A resolver's rotor sits on the tail of a motor shaft and has to be clamped there endwise. Its hub is 18 mm across with a 12.7 mm bore. The shaft's tail ends 0.5 mm inside the hub's end face and has an M5 thread in its centre. An M5 socket screw with a spring lock washer, 8.8 mm across, does the pulling. We need the piece between that lock washer and the hub. When the motor reverses at full torque the joint must pass 0.4 Nm by friction. The resolver works by magnetic coupling, and stray iron close to it upsets the signal. Top speed is 6,000 rpm; 1,000 pieces a year.

The lock washer is smaller than the hub's bore, so this piece has to bridge about 2 mm all round. I make it a plain disc 3 mm thick, which is stiff over so short a span, and 18 mm across to match the hub.

Friction asks little: 0.4 Nm at a mean radius of 7.5 mm, on the hub's front face alone with a coefficient of 0.15, needs about 360 N, far less than an M5 screw gives. The 0.5 mm gap over the shaft's end makes sure that the pull reaches the hub.

The material is 303 stainless, which is practically non-magnetic and turns freely. It is turned from bar and bored 5.5 mm for the screw. All edges are broken by 0.3 mm, so no burr tilts the hub.

The model, in CadQuery:

```python
"""End washer."""

import cadquery as cq

EDGE = 0.3
CLEARANCE = {3: 3.4, 4: 4.5, 5: 5.5}
TAIL_TAP = (5, 12, 15)
END_WASHER_D, END_WASHER_T = 18, 3
bore = CLEARANCE[TAIL_TAP[0]]
outside = END_WASHER_D
width = END_WASHER_T
edge = EDGE

ring = cq.Workplane("XY").circle(outside / 2).circle(bore / 2).extrude(width)
if edge:
    ring = ring.edges("%CIRCLE").chamfer(edge)

result = ring
```
